An endless track drives one side of a pool cleaner over tiles, liner and concrete, under water, at 12.5 m/min in both directions. Measured from the pool floor and the middle of the machine's side, it runs round a 16-tooth sprocket at x 0, height 106, and two 24-tooth road wheels at x ±102, height 45, all with 10 mm tooth pitch. Two plain rollers, 35 mm across, press on its outside at x ±62, height 101. No wheel can be adjusted. Guides on both sides leave it a lane about 19 mm wide. The sprocket pulls 98 N rated and 196 N at stall, and a shroud round it stands 33 mm from its axis. 40,000 a year.

With fixed wheels, the band itself must supply the tension. TPU of 95 Shore A is elastic enough: the path is 700 mm long, and the loop is moulded at 689 mm, 1.6 % short, for roughly 40 N. It needs no cords, and one moulding gives teeth, band and tread.

The band is 3 mm thick and 18 mm wide. At stall it carries 196 + 40 N on 54 mm², or 4.4 MPa. Seventy teeth, 2.5 mm high, lie inside; about five engage the sprocket, so each takes some 40 N at stall. The shroud leaves only 0.8 mm over the lugs, too little for a tooth to climb out.

Outside, a 5.3 mm lug stands at every second tooth. These bring the tread down to the floor and leave gaps that let the band bend backward under the plain rollers. The price is stretch, about 4 % at rated pull, which needs a running test.

The model, in CadQuery:

```python
"""Track, drawn in its place: x along the machine from the middle of its side, y up from the pool floor, z outward from the machine's middle plane."""

import math
import cadquery as cq

WHEEL_AT, IDLER_AT, DRIVE_Z = (102, 45), (62, 101), 106
TRACK_Z, TRACK_PITCH, BAND, TOOTH_H, LUG_H = (168.5, 186.5), 10, 3, 2.5, 5.3
TRACK_TEETH, TRACK_STRETCH = 70, 1                  # the track is drawn as moulded, this far into all five wheels: 1.6 % short, for 40 N of pretension
SPROCKET_TEETH, WHEEL_TEETH, IDLER_R = 16, 24, 17.5
SPROCKET_R, WHEEL_R = (n * TRACK_PITCH / math.tau for n in (SPROCKET_TEETH, WHEEL_TEETH))


def polar(r, angle):
    return r * math.cos(math.radians(angle)), r * math.sin(math.radians(angle))


def bearing_of(a, b):
    return math.degrees(math.atan2(b[1] - a[1], b[0] - a[0]))


DRIVE_R, ROAD_R, BACK_R = (r - TRACK_STRETCH for r in (SPROCKET_R, WHEEL_R, IDLER_R + LUG_H + BAND / 2))
TRACK_WHEELS = [((0, DRIVE_Z), DRIVE_R), ((-IDLER_AT[0], IDLER_AT[1]), -BACK_R), ((-WHEEL_AT[0], WHEEL_AT[1]), ROAD_R), (WHEEL_AT, ROAD_R), (IDLER_AT, -BACK_R)]


def track_line(out=0.0):
    """The track's pitch line, or a line that far outside it, anticlockwise from the sprocket."""
    leave = [bearing_of(a, b) - math.degrees(math.acos((r - s) / math.dist(a, b))) for (a, r), (b, s) in zip(TRACK_WHEELS, TRACK_WHEELS[1:] + TRACK_WHEELS[:1])]
    arcs = []
    for (centre, r), start, end in zip(TRACK_WHEELS, leave[-1:] + leave, leave):
        wrap = (end - start) % 360 - 360 * (r < 0)
        arcs.append([cq.Vector(*centre) + cq.Vector(*polar(r + out, start + wrap * t)) for t in (0, 0.5, 1)])
    return [e for p, q in zip(arcs, arcs[1:] + arcs[:1]) for e in (cq.Edge.makeThreePointArc(*p), cq.Edge.makeLine(p[2], q[0]))]


def track_teeth():
    """Place of each tooth, with its y pointing out of the loop; the first is on top of the sprocket."""
    edges = track_line()
    lengths = [e.Length() for e in edges]
    places = []
    for k in range(TRACK_TEETH):
        s = (lengths[0] / 2 + sum(lengths) * k / TRACK_TEETH) % sum(lengths)
        i = 0
        while s >= lengths[i]:
            s -= lengths[i]
            i += 1
        t = s / lengths[i]
        angle = bearing_of((0, 0), edges[i].tangentAt(t).toTuple()) + 180
        places.append(cq.Location(edges[i].positionAt(t), cq.Vector(0, 0, 1), angle))
    return places


def bars(points, places):
    """A bar of this profile, as wide as the track, at each place."""
    bar = cq.Workplane("XY").polyline(points).close().extrude(TRACK_Z[1] - TRACK_Z[0]).val()
    return cq.Workplane("XY").newObject([bar.moved(place) for place in places])


outer, inner = (cq.Wire.assembleEdges(track_line(out)) for out in (BAND / 2, -BAND / 2))
band = cq.Solid.extrudeLinear(outer, [inner], cq.Vector(0, 0, TRACK_Z[1] - TRACK_Z[0]))
places = track_teeth()
teeth = bars([(-2.2, 0), (-2.2, -BAND / 2), (-1.3, -BAND / 2 - TOOTH_H), (1.3, -BAND / 2 - TOOTH_H), (2.2, -BAND / 2), (2.2, 0)], places)
lugs = bars([(5, 0), (2.5, BAND / 2 + LUG_H), (-2.5, BAND / 2 + LUG_H), (-5, 0)], places[::2])

track = cq.Workplane(obj=band).union(teeth).union(lugs).translate((0, 0, TRACK_Z[0]))

result = track
```
